A pawl on the large gear of a circuit breaker's charging drive must be pressed into its notched wheel with about 20 N mm, also while a fixed pin lifts it by up to 22°. Counted from the gear's face, the pawl fills 0.2 to 6.2 mm, and its pivot pin has a 12 mm head from 6.4 to 11.4 mm, closed by a 16 mm rim; the force is taken in a 2 mm hole in the gear, 14 mm from the pivot, and in a 2 mm hole in the pawl, 13 mm from it and 106° further anticlockwise as seen from the gear's side, which is also the way the pawl lifts. The drive is greased, works at -25 to +40 °C and must last 10,000 operations; 1,500 pieces are made a year.

A torsion spring round the pin's head presses the pawl without taking room beside it. It is coiled from 0.8 mm spring steel wire.

The mean diameter of 14 mm leaves a 13.2 mm bore: it turns freely on the 12 mm head, yet can't pass the 16 mm rim. Nearly three turns at 1.2 mm pitch make a body 4.35 mm long, which fits the 5 mm head. Right-handed coils wind tighter as the pawl lifts, and the bore still measures 12.9 mm then.

With its legs, the rate is 206,000 × 0.8⁴ / (64 × 14 × 3.13) = 30 N mm/rad. Fitted with 40° of preload, the spring gives 21 N mm, and 33 N mm at full lift. The wire then bends at 32 × 33 / (π × 0.8³) = 660 MPa.

Both ends are bent along the axis and reach about 4 mm into their holes.

CAD program (CadQuery, mm):

```python
"""Drive pawl spring, drawn as fitted: free, its pawl end stands 40 degrees further clockwise, as seen from the gear's side.

The pivot's axis is x. x = 0 is the middle of the wire where the coils begin, 10.9 mm from the gear's face, and x runs toward the gear.
"""

import math
import cadquery as cq


def polar(centre, radius, angle):
    return (centre[0] + radius * math.cos(math.radians(angle)), centre[1] + radius * math.sin(math.radians(angle)))


def heading(start, end):
    return math.degrees(math.atan2(end[1] - start[1], end[0] - start[0]))


def swung(centre, own, angle):
    """Where a point of a lever lies when the lever stands at an angle on its pivot."""
    return polar(centre, math.hypot(*own), heading(AXIS, own) + angle)


AXIS = (0, 0)
DRIVE_PAWL_ANGLE = -7
DRIVE_SPRING_TIPS = [polar(AXIS, 14, DRIVE_PAWL_ANGLE + 125), polar(AXIS, 13, DRIVE_PAWL_ANGLE + 226)]
DRIVE_SPRING = (0.8, 7, 2, 1.2, DRIVE_SPRING_TIPS, (15, 9))


def bent_wire(d, line):
    section = cq.Plane(origin=line.startPoint(), normal=line.tangentAt(0))
    return cq.Workplane(section).circle(d / 2).sweep(line, transition="transformed")


def square_bend(start, knee, end, radius):
    """Two straights that meet at a right angle, with the knee rounded."""
    u, v = (start - knee).normalized(), (end - knee).normalized()
    a, b = knee + u * radius, knee + v * radius
    middle = knee + (u + v) * (radius * (1 - math.sqrt(0.5)))
    return [cq.Edge.makeLine(start, a), cq.Edge.makeThreePointArc(a, middle, b), cq.Edge.makeLine(b, end)]


def torsion_line(d, radius, turns, pitch, tips, hooks):
    """Coils along x from 0, left-handed if the turns are negative. Each leg runs out to its tip, and is bent there along x to its hook."""
    hand = math.copysign(1, turns)
    first, last = (heading(AXIS, tip) + way * hand * math.degrees(math.acos(radius / math.hypot(*tip))) for tip, way in zip(tips, (1, -1)))
    height = pitch * (abs(turns) + hand * (last - first) % 360 / 360)
    coils = cq.Wire.makeHelix(pitch, height, radius, lefthand=hand < 0).Edges()[0]
    knees = [swung(AXIS, tip, -first) for tip in tips]
    near = square_bend(cq.Vector(*knees[0], hooks[0]), cq.Vector(*knees[0], 0), coils.startPoint(), 1.5 * d)
    far = square_bend(coils.endPoint(), cq.Vector(*knees[1], height), cq.Vector(*knees[1], hooks[1]), 1.5 * d)
    path = cq.Wire.assembleEdges([*near, coils, *far])
    plane = cq.Plane(origin=(0, 0, 0), xDir=(0, *polar(AXIS, 1, first)), normal=(1, 0, 0))
    return path.moved(cq.Location(plane))


sizes = DRIVE_SPRING

result = bent_wire(sizes[0], torsion_line(*sizes))
```
